A hollow robot arm has two round windows through which its cables enter and leave. Each needs a cover that holds a cable gland. Positions are from the window's centre.

- Window Ø56, as cast, in a flat machined seat, Ø84.
- Four M5 threads on Ø68, at 45° to the arm; cap screws with 8.5 mm heads.
- Gland M40 × 1.5 in the middle, 43 mm across flats. Its thread is 8 mm long, and its lock nut inside the window is 5 mm thick.
- The gland grips a 14 and a 10 mm cable that flex with the arm; allow 100 N of pull in any direction.
- Welding spatter and dust outside.
- 600 a year.

The gland decides the thickness: 8 mm of thread less a 5 mm nut leaves 3 mm at most. A 2 mm steel disc leaves a millimetre for paint and for the thread's end. It is stiff enough for 100 N, as only a narrow ring lies between the gland's hexagon and the seat. Steel also stands spatter, which would mark a plastic cover.

The disc is Ø82, 1 mm inside the seat's edge all round. Four 5.5 mm holes take the M5 screws. Their heads reach in to a radius of 29.8 mm, while the gland's corners reach out to 24.8 mm, so they clear each other by 4.9 mm. The jaws of a 43 mm spanner are wider than that, and the lock nut lies behind the disc, so the gland is tightened on the disc before the disc is screwed to the arm. The middle hole is 40.3 mm, a close clearance for the M40 thread.

All of it is one laser-cut outline with no bend or thread. It is tumbled to break the edges and then powder coated.

The part in CadQuery (millimetres):

```python
"""Arm cover."""

import cadquery as cq

CLEAR = {3: 3.4, 4: 4.5, 5: 5.5, 6: 6.6, 8: 9, 10: 11, 12: 13.5, 16: 18}
D = 82
THICK = 2
BOLT_CIRCLE = 68
HOLE = 40.3

result = (
    cq.Workplane("XY")
    .circle(D / 2)
    .circle(HOLE / 2)
    .extrude(THICK)
    .faces(">Z")
    .workplane(origin=(0, 0, THICK))
    .polarArray(BOLT_CIRCLE / 2, 45, 360, 4)
    .hole(CLEAR[5])
)
```
